Self-locking hose pliers need a toothed bar that ties the two handles together at the chosen setting. Datum: the bar's own pin, with the tool shut; X towards the jaws, Y towards the other handle.

- Turns on a 5 mm pin in a channel 4.5 mm wide.
- The tool's main pivot is at (61.5, 21). The levers open 24.3°; one degree is 0.93 mm at the jaws.
- A pawl turns on a pin at (−23.5, 49) in the other lever. Its window, 12.2 × 3.4 mm, slides along the bar. The window end nearer that pin catches the teeth; the far end bears on the opposite edge.
- Lock at jaw gaps from 5 to 9 mm at least, in steps of 1.5 mm or less.
- The arm's tail ends in a 7.25 mm radius about (16.4, 1.8). The bar must clear it when shut and stop against it after swinging about 59°.
- Pull between the pins: 540 N.
- Daily use, often poorly oiled. 50,000 a year.

The window allows a strip 3 mm thick and 11 mm wide. It follows a 45 mm radius, which keeps the line of pull within about 9 mm of its middle. Under the teeth about 9.9 mm of the width is left: 540 × 9 / 49 + 18 = about 120 MPa. C45 is ample for that; it is hardened to 45 to 50 HRC for tooth wear, then blackened.

Ten teeth at 2.5° give a 1.96 mm pitch, about 1.1 to 1.3 mm at the jaws, and cover more than the range asked for. Such gaps are too fine to punch in 3 mm strip, so the edge is blanked smooth and broached. The steep flanks lean about 11° from the radius to lie flat on the catch. The first tooth has a long run-in, so the catch can lift with the jaws shut.

The eye's 8 mm radius clears the arm's tail by about 1 mm. A cranked root puts a rounded knee where it meets that tail at full swing. Beyond the teeth the curve eases to R85, so that the window doesn't wedge on a dry bar.

The part in FreeCAD (millimetres):

```python
"""Ratchet bar."""

from math import cos, radians, sin
import FreeCAD as App
import Part
from FreeCAD import Vector

sheet = 1.5  # handles and pads
pin_play = 0.2
arm_t = 4
neck_w = arm_t + 0.5 + 2 * sheet
bar_t, bar_w, bar_eye_r = 3, 11, 8
bar_centre, bar_r = (-39, -4), 45
knee_angle, crook_angle, ease_angle = 29.5, 40, 114
bar_tail = [(85, 12),  # radius and turn of its bows; the flat one keeps the window from wedging on a dry bar
            (bar_r, 14)]
bar_shin, bar_heel = [(-1.5, 10.5), (5, 5)], [(-13.5, 7), (-6.5, -4)]
knee_r, crook_r, bar_end_r = 4, 8, 1.5  # the knee meets the arm's tail and ends the opening
teeth, tooth_first, tooth_pitch, tooth_land = 10, 79.8, 2.5, 0.3
tooth_depth, tooth_root_r = 1.2, 0.2
tooth_lean = 0.3  # degrees from root to crest, which lays the flank flat on the catch
run_in = 8  # the long slope of the first tooth lets the catch lift with the jaws shut
bar_rivet = [(5, neck_w - sheet), (4, sheet)]  # diameter and length of its steps


def polar(r, angle, centre=(0, 0)):
    return Vector(centre[0] + r * cos(radians(angle)), centre[1] + r * sin(radians(angle)), 0)


def slab(wire, thickness):
    """Extrude a flat outline, half the thickness to each side of it."""
    face = Part.Face(wire)
    face.translate(Vector(0, 0, -thickness / 2))
    return face.extrude(Vector(0, 0, thickness))


def round_corners(body, points, r):
    """Fillet the upright edges that stand at the given points."""
    edges = [min(body.Edges, key=lambda e: (e.CenterOfMass - p).Length) for p in points]
    return body.makeFillet(r, edges)


def shoulder_hole(steps, play=pin_play):
    return steps[-2][0] + play


def on_bar(angle, depth=0):
    return polar(bar_r - depth, angle, bar_centre)


def bow_points(start_angle, depth):
    """Start of the bar's edge at this depth, then the middle and end of each of its bows."""
    points = [on_bar(a, depth) for a in (start_angle, (start_angle + ease_angle) / 2, ease_angle)]
    centre, last_r, angle = bar_centre, bar_r, ease_angle
    for r, turn in bar_tail:
        centre = polar(last_r - r, angle, centre)
        points += [polar(r - depth, angle + turn / 2, centre), polar(r - depth, angle + turn, centre)]
        last_r, angle = r, angle + turn
    return points


def bow_edges(points):
    return [Part.Arc(start, middle, stop).toShape()
            for start, middle, stop in zip(points[:-2:2], points[1::2], points[2::2])]


def bar_blank():
    outer, inner = bow_points(knee_angle, 0), bow_points(crook_angle, bar_w)
    knee, crook = outer[0], inner[0]
    end = [outer[-1], inner[-1]]
    shin = [Vector(x, y, 0) for x, y in bar_shin]
    heel = [Vector(x, y, 0) for x, y in bar_heel]

    outline = bow_edges(outer)
    outline.append(Part.makeLine(*end))
    outline += bow_edges(inner[::-1])
    outline += Part.makePolygon([crook, *heel, *shin[::-1], knee]).Edges

    blank = slab(Part.Wire(outline), bar_t)
    blank = round_corners(blank, [knee, shin[0]], knee_r)
    blank = round_corners(blank, [crook, heel[0]], crook_r)
    blank = round_corners(blank, end, bar_end_r)
    eye = Part.makeCylinder(bar_eye_r, bar_t, Vector(0, 0, -bar_t / 2))
    return blank.fuse(eye).removeSplitter()


def tooth_gaps():
    """What the broach takes out of the bar's convex edge."""
    flanks = [tooth_first + k * tooth_pitch for k in range(teeth)]
    slopes = [tooth_first - run_in, *[a + tooth_land for a in flanks[:-1]]]
    gaps = [(on_bar(s), on_bar(a - tooth_lean, tooth_depth), on_bar(a)) for s, a in zip(slopes, flanks)]
    points = [p for gap in gaps for p in gap]
    points += [on_bar(flanks[-1], -bar_w), on_bar(slopes[0], -bar_w)]
    section = slab(Part.makePolygon(points + points[:1]), 2 * bar_t)
    return round_corners(section, [root for _, root, _ in gaps], tooth_root_r)


pin_hole = Part.makeCylinder(shoulder_hole(bar_rivet) / 2, 2 * bar_t, Vector(0, 0, -bar_t))

result = bar_blank().cut(tooth_gaps()).cut(pin_hole).removeSplitter()
Part.show(result)
```
